This part ties a subsea vehicle's hydraulic arm to the deck, in seawater, 30 a year. From its centre (x, y in mm), the flat deck has M12 bolts at (±190, ±150), (0, 150), (−198, ±25), (−98, −84), a 12 mm pin at (0, −150) and a 10 mm pin at (142, −131); above stand a pedestal with ten M10 threads at x −164, −131, −98 by y −12, 20 and x −166, −142 by y −84, −42, and a bracket with four at (168, 113), (132, 105), (118, 70), (145, 151), located by 16 mm dowels at (−114, 4) and (147, 129). A 40 mm slewing pin at (−45, 4), closed below by a 48 mm cap 5 mm thick, pushes sideways with up to 52 kN, and 20 mm pins at (−140, −148) and (180, 74) hold a 34 kN cylinder and its guide rod. Threads in the plate also take two M6 screws of a valve stack at (−171, 91) and (−137, 125), an M6 screw for the vehicle's bonding strap at (62, −151), and from above two M4 screws each for a limit valve, at (−21, −47) and (−21, −65), and a drain block, at (−100, 122) and (−118, 122).

Pedestal and bracket are bolted from below, yet the underside must lie flat on the deck. So the M10 screws are countersunk and the slewing pin's cap sits in a recess 49 mm wide and 5.5 mm deep.

That recess settles the thickness. In a 16 mm plate about 10 mm of bore is left for the pin, and 52 kN on 40 × 10 mm is 130 MPa, against a yield of about 240. The two 20 mm pins use nearly the full thickness.

The outline, 430 × 336 mm, follows the outermost holes: the post pin at y −148 keeps 10 mm of metal to the edge. I mill it from 6061-T6 plate, which is light and stands seawater once anodised. All holes on the upper face are cut in one holding, since they place the slewing linkage. The 16 mm dowel holes are 0.02 mm under size to grip. Corners have a 15 mm radius and the upper edge a 1 mm chamfer.

The part in CadQuery (millimetres):

```python
"""Base plate."""

import math
import cadquery as cq

TIGHT = 0.02  # a hole that holds a dowel is reamed this much under
LEAD_IN = 0.5
COARSE = {3: 0.5, 4: 0.7, 5: 0.8, 6: 1, 8: 1.25, 10: 1.5}
CLEAR = {3: 3.4, 4: 4.5, 5: 5.5, 6: 6.6, 8: 9, 10: 11, 12: 13.5}
HEAD = 5
LARGE_CAP = 48
PLATE, PLATE_CORNER = (430, 336, 16), 15
MOUNT_HOLES = [(x, y) for x in (-190, 190) for y in (-150, 150)] + [(0, 150), (-198, -25), (-198, 25), (-98, -84)]  # eight M12 to the vehicle, all open to a key with the arm slewed back
MOUNT_DOWELS = {12: (0, -150), 10: (142, -131)}  # reamed holes, by diameter, for two pins that stand in the vehicle's deck
BOND_AT = (62, -151)  # tapped for the vehicle's bonding strap
YAW_AT, ANCHOR_AT, POST_AT = (-45, 4), (-140, -148), (180, 74)
POST_PIN = 20
PEDESTAL_SCREWS = [(x, YAW_AT[1] + y) for x in (-164, -131, -98) for y in (-16, 16)] + [(x, y) for x in (-166, -142) for y in (-84, -42)]
BRACKET_TURN = 186
BRACKET_WALL = (62, -2, 12)
BRACKET_BACK = [(8, -40, 12), (44, -36, 14)]
BRACKET_TOE = (27, -80, 12)
BRACKET_SCREWS = [lobe[:2] for lobe in (*BRACKET_BACK, BRACKET_WALL, BRACKET_TOE)]
PEDESTAL_DOWEL, BRACKET_DOWEL = (-114, YAW_AT[1]), (27, -58)  # each locates its piece together with a post pin
BASE_SCREW, BASE_DOWEL = (10, 35), (16, 28)
VALVES_AT = (-154, 108)
VALVE_TIES = [(-17, -17), (17, 17)]
BLOCK_SCREWS = [(-6, -24), (-24, -24)]
DRAIN_BLOCK_AT = (-94, 146)
PLUNGER_OUT = 16
YAW_PIN = 40
HUB_D = 58
EDGE = 1


def polar(r, angle, about=(0, 0)):
    return about[0] + r * math.cos(math.radians(angle)), about[1] + r * math.sin(math.radians(angle))


def turned_by(point, angle, about=(0, 0)):
    return polar(math.hypot(*point), math.degrees(math.atan2(point[1], point[0])) + angle, about)


FRONT_DOWEL, *FRONT_SCREWS = (turned_by(p, BRACKET_TURN, POST_AT) for p in (BRACKET_DOWEL, *BRACKET_SCREWS))
VALVE_SCREWS = [(VALVES_AT[0] + x, VALVES_AT[1] + y) for x, y in VALVE_TIES]
YAW_LIMIT_AT = (YAW_AT[0], YAW_AT[1] - HUB_D / 2 - PLUNGER_OUT)
PLATE_BLOCK_SCREWS = [turned_by(p, angle, about) for angle, about in ((90, YAW_LIMIT_AT), (0, DRAIN_BLOCK_AT)) for p in BLOCK_SCREWS]


def seats(body, points, d):
    """Through holes for pins and bushes, with a lead-in."""
    return body.pushPoints(points).cskHole(d, d + 2 * LEAD_IN, 90)


def tapped(d, depth):
    """The steps of a blind tapped hole: the thread, and the core two pitches deeper."""
    pitch = COARSE[d]
    return (d, depth), (round(d - pitch + 0.01, 1), depth + 2 * pitch)


BLOCK_THREAD, BLOCK_CORE = tapped(4, 11)

length, width, thick = PLATE
screws = PEDESTAL_SCREWS + FRONT_SCREWS

# the top face lies at z = 0
plate = (
    cq.Workplane("XY")
    .rect(length, width)
    .extrude(-thick)
    .edges("|Z")
    .fillet(PLATE_CORNER)
    .faces(">Z")
    .edges()
    .chamfer(EDGE)
    .pushPoints(MOUNT_HOLES)
    .hole(CLEAR[12])
)
for d, spot in MOUNT_DOWELS.items():
    plate = seats(plate, [spot], d)
plate = seats(plate, [YAW_AT], YAW_PIN)
plate = seats(plate, [ANCHOR_AT, POST_AT], POST_PIN)
plate = seats(plate, [PEDESTAL_DOWEL, FRONT_DOWEL], BASE_DOWEL[0] - TIGHT)
plate = (
    plate.pushPoints([*VALVE_SCREWS, BOND_AT])
    .hole(6)
    .pushPoints(PLATE_BLOCK_SCREWS)
    .cboreHole(BLOCK_CORE[0], *BLOCK_THREAD, depth=BLOCK_CORE[1])
)

# the underside, where y runs the other way: room for the yaw pin's cap, and seats for ISO 10642 heads
plate = (
    plate.faces("<Z")
    .workplane(origin=(0, 0, 0))
    .pushPoints([(YAW_AT[0], -YAW_AT[1])])
    .hole(LARGE_CAP + 1, HEAD + 0.5)
    .pushPoints([(x, -y) for x, y in screws])
    .cskHole(CLEAR[BASE_SCREW[0]], 2 * 1.12 * BASE_SCREW[0], 90)
)

result = plate
```
